The motor controller of a small drone heats up in flight. One piece must take that heat from its transistors and give it to the air passing over the board. The datum is the centre of the board's screw pattern.
- Four M3 screws on a 30.5 mm square pass through it. It is clamped between 6 mm rubber grommets below and hexagonal spacers above, 5.5 mm across flats.
- Its underside lies 2 mm above the board and presses a soft thermal pad, 39 mm across, on the transistors.
- Motor leads are soldered in 1.6 mm holes, 21.5 mm to either side of the centre, with this piece already in place.
- Above it, the spacers leave 8 mm to a perforated plate.
- Low mass; outdoor use, dry.
- 500 a year.

A flat plate does this job, so it is laser-cut from aluminium sheet and needs no bend or tool. 5052 conducts heat well and resists weather bare.

It is a 39 mm square, which covers the thermal pad. Its edge lies 19.5 mm from the centre and the lead holes begin at 20.7 mm, so 1.2 mm stays open for soldering. A wider plate would soon cover the joints.

The sheet is 1.52 mm thick. That spreads heat sideways from the transistors and stays flat between the four clamped corners, at about 6 g.

The holes are 3.4 mm, loose enough to drop over four long screws at once. Each spacer's corners reach 3.2 mm from its screw and the plate's edge is 4.25 mm away, so every spacer has a full seat. The corners are rounded to 2 mm.

CAD program (CadQuery, mm):

```python
"""Heat spreader."""

import cadquery as cq

STACK = 30.5
BOARD_CORNER = 2
SPREADER_W, SPREADER_T, SPREADER_HOLE = 39, 1.52, 3.4

spreader = (
    cq.Workplane("XY")
    .box(SPREADER_W, SPREADER_W, SPREADER_T, centered=(True, True, False))
    .edges("|Z")
    .fillet(BOARD_CORNER)
    .faces(">Z")
    .workplane(origin=(0, 0, SPREADER_T))
    .rarray(STACK, STACK, 2, 2)
    .hole(SPREADER_HOLE)
)

result = spreader
```
